- The mirror's only contact with the table. It must grip, protect the surface and give the widest possible stance against tipping.
- Datum: centre of the plastic bottom plate, on its underside.
- Plate: flat, 68.8 mm radius.
- Around it: a steel shell whose edge hangs 0.5 mm lower than the plate. It must never touch the table.
- Cell door: 62 mm square, centred, swings downward. A latch gap and fingernail notch beside it extend to x = 39.9 and are up to 15 mm wide.
- Screws: heads sunk in four 7.2 mm wells at (±41, ±17). They must stay reachable with the pad in place.
- Load: 17 N standing, 117 N with a hand on the mirror.
- Damp shelves.
- 50,000 pieces a year.

Only a flat outline is needed, so the pad is cut on a steel-rule die from self-adhesive, non-slip EVA foam.

It is 136 mm across, 0.8 mm inside the plate's edge, which puts the tipping edge 68 mm from the centre. At 1.5 mm thick it holds the shell's edge 1 mm above the table.

The window is 65 mm square, 1.5 mm larger than the door on every side. A notch 18 mm wide extends it to x = 41.5 for the fingernail. The corners have a 2 mm radius, which a bent steel rule can follow. Four 7.2 mm holes leave the screws open. At least 4.4 mm of foam remains between these holes and the window, so the pad stays in one piece when it is peeled and placed.

The model, in CadQuery:

```python
"""Pad. z = 0 is its face on the table; the datum, the plate's underside, is at z = PAD_T."""

import cadquery as cq

PAD_D, PAD_T, PAD_CORNER = 136, 1.5, 2
PAD_WINDOW = [(x, side * y) for side in (1, -1) for x, y in [(41.5, 9), (32.5, 9), (32.5, 32.5), (-32.5, 32.5)][::side]]
POSTS = [(41 * x, 17 * y) for x, y in ((1, 1), (-1, 1), (-1, -1), (1, -1))]
WELL_R = 3.6

window = cq.Workplane("XY").polyline(PAD_WINDOW).close().extrude(PAD_T).edges("|Z").fillet(PAD_CORNER)

result = (
    cq.Workplane("XY")
    .circle(PAD_D / 2)
    .pushPoints(POSTS)
    .circle(WELL_R)
    .extrude(PAD_T)
    .cut(window)
)
```
